A box of controls on the side of a cargo robot stands on two steel tubes, and its floor has to join the two. With the box's back face and the middle of its length as datum, the 30 mm tubes come up through the floor 53 mm out and 72 mm to either side, and end just above it; the box's 1.5 mm folded steel wall stands on the floor's edge, 220 mm long and 81 mm deep outside, with 3 mm corners at the back. The box also holds an aerial, and a branch can pull its tip sideways with 100 N, 776 mm above the floor's underside. Outdoor use, in rain and in mud from the tyres beside it; 300 a year.

The floor is really a bracket: everything the aerial catches goes through it into two tubes. The pull makes 100 x 0.776 = 78 N m, 39 N m for each tube.

Beside each tube hole about 80 mm of plate width is left. If all 39 N m crossed it, 4 mm plate would see 183 MPa and 3 mm plate 325 MPa, over the 235 of S235. So it is 4 mm, flat, laser-cut.

The outline follows the wall, 220 x 81 mm with 3 mm radii on the two back corners, so one outside seam joins the two. The tube holes are 30.4 mm: 0.4 mm lets the plate slide down over two bent tubes, and a weld still bridges it. Those seams also keep water out.

There are no other holes. It is painted after welding.

CAD program (OpenSCAD, mm):

```openscad
// Console floor.

$fn = 96;

SIDES = [1, -1];  // the two ways along the box's length
SKIN_T = 1.5;
CONSOLE_X = 289;
CONSOLE_W = 81;
CONSOLE_L = 220;
CONSOLE_FLOOR_T = 4;
CONDUIT_D = 30;
CONDUIT_X = 342;
CONDUIT_Y = 72;
CONDUIT_HOLE = CONDUIT_D + 0.4;

// Plate with the box's back face at x = 0 and outward toward -x; holes are [x, y, diameter], with x from the robot's middle, CONSOLE_X inward of that face.
module console_plate(thickness, holes = []) {
    r = 2 * SKIN_T;
    linear_extrude(thickness)
        difference() {
            hull() {
                translate([-CONSOLE_W, -CONSOLE_L / 2])
                    square([CONSOLE_W - r, CONSOLE_L]);
                for (side = SIDES)
                    translate([-r, side * (CONSOLE_L / 2 - r)])
                        circle(r);
            }
            for (h = holes)
                translate([h[0] + CONSOLE_X, h[1]])
                    circle(d = h[2]);
        }
}

module console_floor() {
    console_plate(CONSOLE_FLOOR_T, [for (end = SIDES) [-CONDUIT_X, end * CONDUIT_Y, CONDUIT_HOLE]]);
}

console_floor();
```
